Each of a quadcopter's four rotors stands on an arm. One shape should serve all four corners.

From the aircraft's centre, in mm: the rotor is at (163, 138). The motor is 37 mm across and takes four M3 screws from below, on a 19 mm circle; its shaft's screw needs a key from below too. Its three leads lie along the arm's top.

Two flat plates clamp the inner end, from 150 mm inside the rotor's axis, with M3 screws at (35.2, 46.8) and (15.6, 32.9). The other arms fill the other three quadrants. Screw heads 5.7 mm across hang into the arm's layer at (15.25, 15.25), and a 17 mm air vent passes through the centre.

The rotor lifts with up to 40 N. Arms take the knocks in a crash. Keep it light and as stiff as you can; the shop has no carbon-fibre sheet. 20,000 a year.

At the plates' edge the moment is 40 N × 150 mm = 6 N m. I choose phenolic laminate, routed flat with its fibres along the arm. At 18 × 7.5 mm it sees 36 MPa.

Stiffness is the compromise: at about 7.5 GPa the motor rises 9.5 mm at full lift. That is too soft for flight, and the outline should be cut from a stiffer laminate when there is one.

The flat shape has no top or bottom, so turned over it serves the other side. Its root butts on both centre lines, 0.05 mm short of its neighbours, and the four lock each other against swinging. The root passes inside the hanging screw heads and leaves the vent open.

The outer end widens to about 29 mm round the motor screws. Its point reaches 24 mm past the axis, 6 mm beyond the motor, so a knock along the arm or from the aircraft's side meets the arm before the motor. Straight ahead and behind, the motor stands out 2 mm further than the arm and is hit first. The tip must be made rounder: with a radius of 13 mm about a point 11.5 mm past the axis, it stands out 11.5 × cos 54.5° + 13 = 19.7 mm that way, against the motor's 18.5 mm, for about 2 g more. A 9 mm hole gives access to the shaft's screw. Root holes are a close 3.1 mm.

CAD program (CadQuery, mm):

```python
"""Arm. The rear right arm, about its motor's axis, with x outward along the arm. It is also the front left one; turned over, it is either of the other two."""

import math
import cadquery as cq

MOTOR_X, MOTOR_Y = 163, 138
ARM_ANGLE = 35.5
ROTORS = {  # side in x, side in y, sense (1 is anticlockwise from above), angle of the inner blade
    "front left": (-1, -1, -1, 3),
    "front right": (1, -1, 1, 175),
    "rear right": (1, 1, -1, 176),
    "rear left": (-1, 1, 1, 5),
}
QUARTERS = [rotor[:2] for rotor in ROTORS.values()]
ARM_T = 7.5
M3_CLEAR = 3.2
LEAD_IN = 0.3  # where a screw or shaft enters a hole
ARM_W = 18
ARM_NECK, ARM_NECK_R = 17, 20
ARM_HEAD, ARM_HEAD_W, ARM_HEAD_R = 2, 30.5, 10
ARM_POINT, ARM_POINT_R = 31.5, 5
ARM_TIP_HOLE, ARM_TIP_HOLE_D = 15.5, 4
ARM_SHAFT_HOLE = 9
ARM_FLARE, ARM_OUTER_SCREW, ARM_INNER_SCREW = 149, 157, 181
ROOT_GAP, ROOT_HOLE, ROOT_Y, ROOT_L = 0.05, 3.1, 20, 13  # the four roots butt on both centre lines and clock each other
ROOT_VENT, ROOT_NECK, ROOT_TOE = 9, (10.5, 11.5), (16, 6)  # they close to a ring round the vent, inside the hanging screw heads
BODY_W = 45
EAR_CORNER = (37.5, 56)
WAIST_Y = 21.5
MOTOR_PCD = 19
ARM_PLANE = cq.Plane(
    origin=(MOTOR_X, MOTOR_Y, 0),
    xDir=(math.cos(math.radians(ARM_ANGLE)), math.sin(math.radians(ARM_ANGLE)), 0),
    normal=(0, 0, 1),
)


def on_arm(inward, across=0):
    """x and y of a point of the rear right arm."""
    point = ARM_PLANE.toWorldCoords((-inward, across))
    return point.x, point.y


def four(x, y):
    return [(side * x, end * y) for side, end in QUARTERS]


MOTOR_HOLES = four(MOTOR_PCD / 2 / math.sqrt(2), MOTOR_PCD / 2 / math.sqrt(2))


def outline(corners):
    """A polygon through corners (x, y, radius)."""
    points = [corner[:2] for corner in corners]
    sketch = cq.Sketch().polygon(points + points[:1])
    for x, y, radius in corners:
        if radius:
            sketch = sketch.reset().vertices(cq.selectors.NearestToPointSelector((x, y, 0))).fillet(radius)
    return sketch.reset()


def rims(part, *diameters):
    """The edges of the holes of those diameters."""
    return part.edges("%CIRCLE").filter(lambda edge: round(2 * edge.radius(), 2) in diameters)


butt = ROOT_GAP / 2
root = [
    (BODY_W / 2, EAR_CORNER[1], 4), (butt, ROOT_Y + ROOT_L, 1), (butt, ROOT_VENT, 1), (ROOT_VENT, ROOT_VENT, 7), (ROOT_VENT, butt, 1),
    (ROOT_TOE[0], butt, 1), (*ROOT_TOE, 3), (*ROOT_NECK, 4), (ROOT_NECK[0], ROOT_Y, 4), (BODY_W / 2 - WAIST_Y + ROOT_Y, ROOT_Y, 3),
]
heel = (EAR_CORNER[1] - on_arm(0, ARM_W / 2)[1]) / math.sin(math.radians(ARM_ANGLE))  # where its edge meets the root's, at y = 56 from the aircraft's centre
profile = outline([
    (ARM_POINT, 0, ARM_POINT_R), (-ARM_HEAD, ARM_HEAD_W / 2, ARM_HEAD_R), (-ARM_NECK, ARM_W / 2, ARM_NECK_R), (heel, ARM_W / 2, 15),
    *[(*ARM_PLANE.toLocalCoords(cq.Vector(x, y, 0)).toTuple()[:2], radius) for x, y, radius in root],
    (-ARM_FLARE, -ARM_W / 2, 20), (-ARM_NECK, -ARM_W / 2, ARM_NECK_R), (-ARM_HEAD, -ARM_HEAD_W / 2, ARM_HEAD_R),
])
arm = (
    cq.Workplane("XY")
    .placeSketch(profile)
    .extrude(ARM_T)
    .pushPoints(MOTOR_HOLES)
    .circle(M3_CLEAR / 2)
    .cutBlind(ARM_T)
    .pushPoints([(-ARM_OUTER_SCREW, 0), (-ARM_INNER_SCREW, 0)])
    .circle(ROOT_HOLE / 2)
    .cutBlind(ARM_T)
)
arm = rims(arm, M3_CLEAR, ROOT_HOLE).chamfer(LEAD_IN)
result = (
    arm.pushPoints([(0, 0)])
    .circle(ARM_SHAFT_HOLE / 2)
    .cutBlind(ARM_T)
    .pushPoints([(ARM_TIP_HOLE, 0)])
    .circle(ARM_TIP_HOLE_D / 2)
    .cutBlind(ARM_T)
)
```
